Left half of a robot's elbow axle. It stands in the lower arm, carries the upper arm's bearing and, farther out, a spring balancer. Distances are from the arm's middle plane.

- Lower arm: 70 mm bore from 75 in to a web at 6. An M20 screw comes through the web and draws the shaft onto it.
- Seal on 70 mm diameter, 84 to 94.
- Taper roller bearing, bore 70, 100 to 125; preloaded by an M70 × 2 nut, 125 to 137.
- Seal on 60 mm diameter, 138 to 145.
- Balancer's bearing, bore 40, 276 to 304, its inner ring clamped by a cap with an M12 screw.
- Loads at worst: 40 kN on the elbow bearing, 13 kN on the balancer's, taken as acting the same way.
- The shaft must not work loose under reversing load.
- 200 a year.

At the arm's face the moment is 13 kN × 215 mm + 40 kN × 37.5 mm, or 4.3 kNm. On 70 mm that is about 128 MPa, and the load reverses, so I take quenched and tempered 42CrMo4, turned, with ground seats.

The root is 70.08 across and is shrunk into the arm's bore until it meets the web. An M20 thread, 37 deep, lets the screw hold it there. The bearing seat follows at 70.02, then the M70 × 2 thread. The neck is 60, as the outer seal needs. Just beyond the nut it sees 13 kN × 153 mm, 94 MPa.

At 276 the neck steps down to a 40.02 journal, and this shoulder locates the balancer's bearing. The shaft ends at 303.5, half a millimetre short of the bearing's face, so that the cap clamps the ring and not the shaft. An M12 thread in the end takes its screw.

The part in CadQuery (millimetres):

```python
"""Balancer shaft."""

import math
import cadquery as cq

SNUG = 0.02  # bearing rings on m5 shafts and in N7 seats
SHRINK = 0.08
POINT = 1 / math.tan(math.radians(59))  # slope of a drill's point
PITCH = {3: 0.5, 4: 0.7, 5: 0.8, 6: 1, 8: 1.25, 10: 1.5, 12: 1.75, 16: 2, 20: 2.5, 24: 3}


def turn(profile):
    """Revolves a half section of (radius, height) about the Z axis."""
    return cq.Workplane("XZ").polyline(profile).close().revolve(360, (0, 0), (0, 1))


def tapped(d, reach):
    """Cutter for a tapped hole that runs up from the origin."""
    pitch = PITCH[d]
    step = 0.1 if d - pitch < 13 else 0.25
    r = round(round((d - pitch) / step) * step, 2) / 2
    depth = reach + math.ceil(3 * pitch)
    return turn([(0, -1), (d / 2, -1), (d / 2, reach), (r, reach), (r, depth), (0, depth + r * POINT)])


PIN_D = 40
EYE_RING = 28
EYE_OFF = 28
LUG_FACE = 262
HEAD_HALF = 75
ELBOW_D = 70
ELBOW_WEB = 6
BALANCER_Y = LUG_FACE + EYE_OFF
ELBOW_NUT = (125, 137)
ELBOW_NECK = 60
CAP_GAP = 0.5

BALANCER_END = BALANCER_Y + EYE_RING / 2 - CAP_GAP
SHOULDER = BALANCER_Y - EYE_RING / 2
SHRINK_R = (ELBOW_D + SHRINK) / 2
SNUG_R = (ELBOW_D + SNUG) / 2
PIN_R = (PIN_D + SNUG) / 2

BALANCER_SHAFT = [
    (0, ELBOW_WEB),
    (SHRINK_R - 1.5, ELBOW_WEB),
    (SHRINK_R, ELBOW_WEB + 1.5),
    (SHRINK_R, HEAD_HALF + 2),
    (SNUG_R, HEAD_HALF + 3),
    (SNUG_R, ELBOW_NUT[0] - 5),
    (ELBOW_D / 2, ELBOW_NUT[0] - 4),
    (ELBOW_D / 2, ELBOW_NUT[1] - 1.5),
    (ELBOW_D / 2 - 1.5, ELBOW_NUT[1]),
    (ELBOW_NECK / 2, ELBOW_NUT[1]),
    (ELBOW_NECK / 2, SHOULDER - 1),
    (ELBOW_NECK / 2 - 1, SHOULDER),
    (PIN_R, SHOULDER),
    (PIN_R, BALANCER_END - 1),
    (PIN_R - 1, BALANCER_END),
    (0, BALANCER_END),
]

cap_thread = tapped(12, 26).rotate((0, 0, 0), (1, 0, 0), 180).translate((0, 0, BALANCER_END))
elbow_tie = tapped(20, 37).translate((0, 0, ELBOW_WEB))

result = turn(BALANCER_SHAFT).cut(cap_thread).cut(elbow_tie)
```
